Under a survey drone, two 10 mm payload rails pass through rubber grommets, and this part holds one grommet with the rail's axis 13 mm from the flat plate it hangs on. The grommet has a groove 17 mm in diameter and 5 mm wide between 20 mm flanges; the plate, 2 or 3 mm thick, has two 2.8 mm holes, 7.5 mm to each side of the rail, and the next grommet's centre may be only 9 mm further along. Each aircraft uses eight, so 1,600 a year, and a hard landing puts up to 30 N on one.

The grommet settles the bore at 17 mm and the thickness at 5 mm; what remains is to carry the ring to the plate within the room along the rail. I mill it from 6061-T6, which takes fine threads close to an edge.

The ring is 21 mm across, a 2 mm wall. Treated as a free ring, 30 N bends it with 0.318 x 30 x 9.5 = 91 N mm over 3.3 mm³, or 27 MPa, so the thin wall is enough.

The ring runs straight into a foot of the same 21 mm width, which covers both screws. Their M2.5 threads are 6.5 mm deep and stop about 0.5 mm short of the bore, so no screw can reach the rubber. At 5 mm thick the hanger stays inside its grommet's length, and two can stand 9 mm apart.

The part in OpenSCAD (millimetres):

```openscad
// Rail hanger. A ring round the rail, whose axis is z, with a flat foot toward +y.

$fn = 96;

hanger_d = 21;
hanger_bore = 17;
hanger_drop = 13;
hanger_t = 5;
hanger_screw = 7.5;
hanger_tap = 6.5;
tap_r = 1.25;
corner_r = 1;
eps = 0.01;

module ring() {
    difference() {
        hull() {
            circle(d = hanger_d);
            for (s = [-1, 1])
                translate([s * (hanger_d / 2 - corner_r), hanger_drop - corner_r])
                    circle(r = corner_r);
        }
        circle(d = hanger_bore);
    }
}

module hanger() {
    difference() {
        linear_extrude(height = hanger_t, center = true)
            ring();
        for (s = [-1, 1])
            translate([s * hanger_screw, hanger_drop + eps, 0])
                rotate([90, 0, 0])
                    cylinder(r = tap_r, h = hanger_tap + eps);
    }
}

hanger();
```
